Please design the top plate of a palletizing robot's pedestal; we need 200 a year. The column turns above it.

Datum: the turning axis.
- Below: an eight-sided wall, 540 mm across its outer faces, corners cut by 90, 6 thick, bent to 14 outside radius. At each corner a 10 mm rib runs inward from radius 312 to 227.
- Above: the bearing's seat ring, 526 outside and 424 inside.
- Centre: a 114.3 mm tube stands in the plate. Cables rise inside it, and a stop lever turns round it.
- A cable clamp with an M8 stud hangs underneath at (0, 96).
- A 5 mm setting pin comes down at (-178, 0), true to the bearing.

The ring brings 3 kN m of tilt and about 6 kN of weight. Two buffer seats on top each pass on 28 kN, level, 114 mm from the axis. Indoors, dust and drips.

At the middle of each main side the ring's edge, at radius 263, comes within 1 mm of the wall's inner face at 264, so the load has only a short way across the plate to the wall. Toward the corners the wall stands back, and there the ribs, which reach in under the ring, take the load straight down. The deck has to tie these pieces together and carry the buffers' push, and a flat 10 mm S355 plate, laser-cut, does both.

It is 534 mm across with 88 mm corner cuts, so about 3 mm of the wall's edge stays free all round for the weld. The corners are rounded to 11 mm to follow the wall's bends.

The middle hole is 116 mm, 1.7 over the tube's nominal size. Structural tube may be 1% over, here 115.4 mm, and would not drop into a hole only 0.4 over nominal, at 114.7 mm. The wider hole leaves the tube loose, so it is centred on the axis as it is tacked. The M8 thread for the clamp goes through the full 10 mm.

The 5 mm pin hole isn't left to the laser. Welding could shift the ring against it, so it is drilled afterwards from a jig centred on the ring.

The part in build123d (millimetres):

```python
"""Deck."""

from build123d import *

DOWN = (Align.CENTER, Align.CENTER, Align.MAX)
WAIST_HOME = 270
PIVOT_GAP = 1.7  # on the hole's diameter: structural tube may be 1% over its size
ZERO_PIN = 5  # waist, elbow and wrist each have holes that line up for this pin in the middle of the range, where the encoder is zeroed
PEDESTAL_W = 540
PEDESTAL_CUT = 90
PEDESTAL_T = 6
PEDESTAL_R = 8
DECK_T, DECK_INSET = 10, 3
BASE_CLAMP_Y = 96
TABLE_ZERO = (0, -178)
PIVOT_D = 114.3


def level(z):
    return Plane.XY.offset(z)


def drill(plane, points, d, depth):
    with Locations(plane), Locations(*points):
        Cylinder(d / 2, depth, align=DOWN, mode=Mode.SUBTRACT)


def outline(points, plane=Plane.XZ):
    with BuildSketch(plane) as sketch:
        Polygon(*points, align=None)
    return sketch.sketch


def octagon(width, cut):
    a, b = width / 2, width / 2 - cut
    return [(a, -b), (a, b), (b, a), (-b, a), (-a, b), (-a, -b), (-b, -a), (b, -a)]


def turned(point, angle):
    return tuple(Vector(point).rotate(Axis.Z, angle))[:2]


with BuildPart() as deck:
    extrude(outline(octagon(PEDESTAL_W - 2 * DECK_INSET, PEDESTAL_CUT - 2), Plane.XY), amount=DECK_T)
    fillet(deck.edges().filter_by(Axis.Z), PEDESTAL_R + PEDESTAL_T - DECK_INSET)
    Hole((PIVOT_D + PIVOT_GAP) / 2)
    drill(level(DECK_T), [(0, BASE_CLAMP_Y)], 8, DECK_T)
    drill(level(DECK_T), [turned(TABLE_ZERO, WAIST_HOME)], ZERO_PIN, DECK_T)

result = deck.part
```
